In a small track gearbox, one part takes the drive from a worm and passes it to three planets. The datum is the drive axis, at the height of the worm's axis (z = 0).

Neighbours:
- Worm: single start, right hand, module 0.6, pitch diameter 7 mm, lead angle 4.9°, 11.9 mm from the drive axis.
- Three planets: 15 straight teeth, module 0.5, 20° pressure angle, 6.75 mm from the axis, from z −9.6 to −5.
- A fixed steel pin, 2 mm, on the drive axis.
- End faces: the planet carrier at z −9.8, a spacer ring with a 7.5 mm hole at −3.6, and the cover's boss at +3.2.

Duty: 270 rpm, 0.18 N m at peak, both directions, greased once for life. It should run quietly and true.

Quantity: 100,000 a year.

The distances fix both gears. (2 × 11.9 − 7) / 0.6 gives 28 teeth for the worm, and 2 × 6.75 / 0.5 − 15 gives 12 for the sun. I make them as one piece, so no joint has to carry the torque between them.

Acetal runs well on a brass or steel worm and on the pin. At peak the sun passes 0.18 / 0.003 = 60 N, or 20 N to each planet. Over 4.6 mm of tooth that is about 35 MPa at the root, a little over half of acetal's yield.

The sun's straight teeth are moulded. The worm teeth lean by 4.9° and would have to be screwed out of the mould, so that rim is moulded plain and hobbed with the wheel on its bore. This also makes the teeth run true to the pin.

The worm rim is 6 mm wide. A ring-shaped pocket, 4 mm deep, leaves a 2 mm web, and walls of about 1.6 mm round the bore and, once hobbed, under the worm teeth. In the mould the plain rim is still 9 − 6 = 3 mm thick, half as much again as the web, so it sets last and can sink, or hold voids where the tooth roots are cut. The gates therefore go on the rim, and the first mouldings must be cut open there to look for voids before the mould is accepted. The bore is 2.12 mm and runs the full 12.6 mm. A low shoulder, 9.5 mm across, meets the spacer with 0.2 mm of play.

The model, in CadQuery:

```python
"""Worm wheel. The worm's axis lies at z = 25 here; the brief counts z from that height."""

from math import acos, atan, cos, degrees, pi, radians, sin, tan
import cadquery as cq

WALL = 2.0
LEAD_IN = 0.3
SLOT_W = 22.0
HOOD_Z = SLOT_W / 2
GEAR_FLOOR = HOOD_Z + WALL
MODULE = 0.5
SUN_TEETH = 12
BACKLASH = 0.08
WORM_MODULE, WORM_WHEEL_TEETH, WORM_D, PRESSURE_ANGLE, WORM_BACKLASH = 0.6, 28, 7.0, 20.0, 0.08
LEAD_ANGLE = degrees(atan(WORM_MODULE / WORM_D))
END_PLAY = 0.2
DISC_D = 19.0
DISC_T = 2.0
PLANET_W = 4.6
SPACER_T = 1.0
WORM_WHEEL_W = 6.0
PLANET_Z = GEAR_FLOOR + DISC_T + 2 * END_PLAY
RING_TOP = PLANET_Z + PLANET_W + 2 * END_PLAY
GEAR_SPLIT = 25.0
GEAR_PIN_D = 2.0


def polar(radius, angle):
    return radius * cos(radians(angle)), radius * sin(radians(angle))


def turned(profile):
    """Revolves a profile of (radius, z) about the z axis."""
    return cq.Workplane("XZ").polyline(profile).close().revolve(360, (0, 0, 0), (0, 1, 0))


def gear_outline(z, module, teeth, thinning, addendum=0.9, dedendum=1.25):
    """Involute teeth, one on the x axis. Each flank is an arc through three points of the involute."""
    pitch_r, angle = module * teeth / 2, radians(PRESSURE_ANGLE)
    base_r, tip_r, root_r = pitch_r * cos(angle), pitch_r + addendum * module, pitch_r - dedendum * module
    mid_r = (base_r + tip_r) / 2

    def half(r):
        roll = acos(base_r / r)
        return degrees((pi * module / 2 - thinning) / (2 * pitch_r) + tan(angle) - angle - tan(roll) + roll)

    step = 360 / teeth
    outline = cq.Workplane("XY", origin=(0, 0, z)).moveTo(*polar(root_r, -half(base_r)))
    for k in range(teeth):
        a = k * step
        outline = (
            outline.lineTo(*polar(base_r, a - half(base_r)))
            .threePointArc(polar(mid_r, a - half(mid_r)), polar(tip_r, a - half(tip_r)))
            .threePointArc(polar(tip_r, a), polar(tip_r, a + half(tip_r)))
            .threePointArc(polar(mid_r, a + half(mid_r)), polar(base_r, a + half(base_r)))
            .lineTo(*polar(root_r, a + half(base_r)))
            .threePointArc(polar(root_r, a + step / 2), polar(root_r, a + step - half(base_r)))
        )
    return outline.close()


def make_worm_wheel():  # right-hand helical teeth at the worm's lead angle, and the sun gear
    low, high = GEAR_SPLIT - WORM_WHEEL_W / 2, GEAR_SPLIT + WORM_WHEEL_W / 2
    twist = degrees(WORM_WHEEL_W * tan(radians(LEAD_ANGLE)) / (WORM_MODULE * WORM_WHEEL_TEETH / 2))
    wheel = (
        gear_outline(low, WORM_MODULE, WORM_WHEEL_TEETH, WORM_BACKLASH, 1.0)
        .twistExtrude(WORM_WHEEL_W, twist)
        .rotate((0, 0, 0), (0, 0, 1), -twist / 2)
    )
    collar_z = RING_TOP + SPACER_T + END_PLAY
    collar = cq.Workplane("XY", origin=(0, 0, collar_z)).circle(DISC_D / 4).extrude(low - collar_z)
    sun = gear_outline(PLANET_Z, MODULE, SUN_TEETH, BACKLASH / 2).extrude(low - PLANET_Z)
    groove = turned([(2.6, high), (6.0, high), (5.9, low + WALL), (2.7, low + WALL)])
    r = (GEAR_PIN_D + 0.12) / 2
    bore = turned([(0, high), (r + LEAD_IN, high), (r, high - LEAD_IN), (r, PLANET_Z), (0, PLANET_Z)])
    return wheel.union(collar).union(sun).cut(groove).cut(bore)


result = make_worm_wheel()
```
